Behind the piston of a 16 mm air cylinder, a ring magnet of 15 x 10 x 3 mm must travel along to work switches outside the aluminium wall. This part carries the magnet and joins the piston to a 7.96 mm tail rod; 6,000 are needed yearly. Taking the piston's back face as datum, the piston has a pilot hole 9.8 mm in diameter and 2 mm deep, and the stack must end 6 mm behind the datum, on a soft stop ring of 12.4 mm outside and 8.8 mm inside diameter. An M4 stud runs through and clamps everything with 2.5 kN. The magnet is brittle and must not carry that force. Air enters beside the stop ring and has to get behind the piston.

The clamping force must go round the magnet, so a 9.78 mm hub runs through it and bears on the floor of the piston's pilot. The hub's shoulder stands 3.2 mm behind the datum. The 3 mm magnet is thus shut in with 0.2 mm of play and carries nothing.

Brass C360 leaves the field free and turns well. A 15.4 mm flange backs the whole magnet and stays clear of the bore. Behind it, a 14 mm nose 1.5 mm long leaves room for the air to enter when the stack rests on its stop.

The tail rod is centred in a pocket 3 mm deep with 0.02 mm of play. It presses on 5 mm of solid brass, at 2,500 N / 29 mm² = 86 MPa. The hub and flange are turned first, then the nose and pocket while the part is held by the hub.

The model, in CadQuery:

```python
"""Magnet seat. The origin is level with the piston's back; the hub goes on into the piston and bears on the floor there."""

import cadquery as cq

RUNNING_PLAY, PILOT_PLAY = 0.04, 0.02  # of the rods in their bushes; of what centres the piston unit
EDGE = 0.3
ROD_SIZE = 8
ROD_D = ROD_SIZE - RUNNING_PLAY
STUD_HOLE_D = 4.2
ROD_POCKET_D = ROD_D + PILOT_PLAY
TAIL_POCKET = 3
NOSE_D, NOSE_L = 14, 1.5  # lets the air in at the end of the stroke
PILOT_D, PILOT_L = 9.8, 2  # the magnet seat's hub is centred this deep in the piston
SEAT_D, SEAT_L, SEAT_HUB_D, SEAT_HUB_L = 15.4, 6, PILOT_D - PILOT_PLAY, 3.2

seat = (
    cq.Workplane("XY", origin=(0, 0, -SEAT_L))
    .circle(NOSE_D / 2)
    .extrude(NOSE_L)
    .faces(">Z")
    .workplane()
    .circle(SEAT_D / 2)
    .extrude(SEAT_L - NOSE_L - SEAT_HUB_L)
    .faces(">Z")
    .workplane()
    .circle(SEAT_HUB_D / 2)
    .extrude(SEAT_HUB_L + PILOT_L)
    .faces("<Z or >Z")
    .edges()
    .chamfer(EDGE)
)

seat = (
    seat.faces("<Z")
    .workplane()
    .cboreHole(STUD_HOLE_D, ROD_POCKET_D, TAIL_POCKET)
    .faces("<Z")
    .edges(cq.selectors.RadiusNthSelector(0))
    .chamfer(EDGE)
)

result = seat
```
